On top of a robot's column, just in front of the arm's foot, sits a small valve box. Your part is its floor, and all that holds it up.

Everything is measured from the column's axis, forward and sideways, with left and right as seen from the front. The column's head is 200 mm wide and ends 115 mm forward. The arm's round foot, Ø200, stands on it. Two M6 threads in the head are free, 98 mm forward and 74 mm to each side.

The box's cover is 160 mm wide and reaches from 114 to 270 mm forward. It hangs on two M4 posts, 192 mm forward and 62 mm to each side. The valve takes two M4 screws from below, 140 and 200 mm forward, 40 mm to the left. An M20 hose gland comes up 205 mm forward, 6 mm to the right.

People lean on the box when they guide the arm by hand: allow 200 N at its front edge. 250 a year.

Leaning decides the thickness. At the head's front edge, 200 N acts on a lever of 155 mm, or 31 N·m. A flat S235 plate 160 mm wide and 6 mm thick sees 32 MPa there. It needs no folds or brackets, so it is laser-cut and powder coated.

Its rear edge has to share the head with the arm's foot. A Ø206 arc leaves 3 mm round the foot, and an ear on each side of it reaches back to the M6 threads. The plate widens to 172 mm there, to leave metal outside the screws. They sit only 17 mm behind the edge over which the plate pries, so each pulls about 0.9 kN, easy for an M6.

Six millimetres also gives the cover's posts their M4 threads. The valve's holes are plain, and a 20.5 mm hole takes the gland.

The part in FreeCAD (millimetres):

```python
"""Box shelf. Its origin is on the column's axis; its two ears reach round the arm's foot."""

import FreeCAD as App
import Part
from FreeCAD import Vector

FOOT_D = 200
COLUMN_Y = 795
COLUMN_D = 230
BOX_W = 160
BOX_FRONT = 525
BOX_D = 156
BOX_FLOOR = 6
SHELF_SCREW, BOX_POST_X, HOSE_AT = (74, 697), 62, (6, 590)
BOX_Y = BOX_FRONT + BOX_D / 2
VALVE_AT = (-40, 625)
VALVE_SCREWS = 60
CLEAR = {3: 3.4, 4: 4.5, 5: 5.5, 6: 6.6, 8: 9, 10: 11, 12: 13.5}
SIDES = (1, -1)


def drill(shape, places, d, depth):
    return shape.cut([Part.makeCylinder(d / 2, depth, Vector(x, y, 0)) for x, y in places])


shelf_screws = [(side * SHELF_SCREW[0], SHELF_SCREW[1] - COLUMN_Y) for side in SIDES]
box_posts = [(side * BOX_POST_X, BOX_Y - COLUMN_Y) for side in SIDES]
valve_screws = [(VALVE_AT[0], VALVE_AT[1] - COLUMN_Y + side * VALVE_SCREWS / 2) for side in SIDES]

front, neck, back = BOX_FRONT - COLUMN_Y, -COLUMN_D / 2, SHELF_SCREW[1] - COLUMN_Y + 12
half = [(BOX_W / 2, front), (BOX_W / 2, neck), (BOX_W / 2 + 6, neck + 6), (BOX_W / 2 + 6, back)]
corners = [Vector(x, y, 0) for x, y in half + [(-x, y) for x, y in half[::-1]]]
p = Part.Face(Part.makePolygon(corners + corners[:1])).extrude(Vector(0, 0, BOX_FLOOR))

# the upright edges at the front and back corners
upright = [e for e in p.Edges if e.BoundBox.ZLength > BOX_FLOOR / 2]
p = p.makeFillet(4, [e for e in upright if min(abs(e.CenterOfMass.y - y) for y in (front, back)) < 0.01])

p = drill(p, [(0, 0)], FOOT_D + 6, BOX_FLOOR)
p = drill(p, shelf_screws, CLEAR[6], BOX_FLOOR)
p = drill(p, box_posts, 4, BOX_FLOOR)
p = drill(p, valve_screws, CLEAR[4], BOX_FLOOR)
p = drill(p, [(HOSE_AT[0], HOSE_AT[1] - COLUMN_Y)], 20.5, BOX_FLOOR)

result = p.removeSplitter()
Part.show(result)
```
